- A screw jack swings on a pin between two steel cheeks. This part is the bearing in each cheek.
- Cheek: 10 mm thick, bored 36 mm. Datum: its inner face.
- Pin: 29.97 mm, turning in the bearing through 22 degrees, slowly, twice a lift.
- The jack's steel ear, 25 mm wide and 50 mm across, sits midway in the 30 mm between the cheeks. It must not rub on a cheek, and needs some sideways float to line itself up.
- On one side the pin's head runs 1 mm off the cheek's outer face. On the other side, nearer the jack's pull, the pin ends flush with the cheek's outer face, with a 1 mm chamfer.
- Load: the jack pulls with 6.7 kN to one side of both cheeks, which puts 13 kN on the nearer bearing.
- Grease by hand; damp and grit about.
- Yearly need: 120.

Slow swinging under 13 kN, with grease and some grit, calls for a plain bush. I turn it from phosphor bronze, which runs on a steel pin without seizing. The bore is full over 10.5 mm, but in the nearer bearing the pin's chamfered end bears on only 10 mm of it, and on 9 mm when the ear has floated 1 mm away. The pressure is then 13,000 / (30 x 9) = 48 MPa, still acceptable at this speed.

The sleeve is 10 mm long, so it ends flush with the cheek's outer face and stays off the pin's head. A flange of 44 x 1.5 mm on the inner side keeps the ear off the steel and leaves it 1 mm of float a side.

The outside is 36.06 mm, a press fit in the 36 mm bore. Pressing closes the bush, so I turn the bore to 30.08 mm; losing about 0.06 leaves some 0.05 mm of running play on the pin. Chamfers of 0.5 mm lead in the press and the pin.

The model, in OpenSCAD:

```openscad
// Cheek bush.

$fn = 96;

bush_press = 0.06;    // on a bush's outside
bush_closing = 0.08;  // on its bore, which closes as it is pressed in
lead = 0.5;           // lead-in chamfer
pivot_d = 30;
bush_d = 36;          // greased bronze bushes
bush_flange_d = 44;
cheek_bush = [11.5, 1.5];  // length, flange

// The flange stands on z = 0, the sleeve points down.
module flanged_bush(length, flange) {
    bore_r = (pivot_d + bush_closing) / 2;
    sleeve_r = (bush_d + bush_press) / 2;
    flange_r = bush_flange_d / 2;
    bottom = flange - length;

    rotate_extrude()
        polygon([
            [bore_r + lead, bottom],
            [sleeve_r - lead, bottom],
            [sleeve_r, bottom + lead],
            [sleeve_r, 0],
            [flange_r, 0],
            [flange_r, flange],
            [bore_r + lead, flange],
            [bore_r, flange - lead],
            [bore_r, bottom + lead]
        ]);
}

flanged_bush(cheek_bush[0], cheek_bush[1]);
```
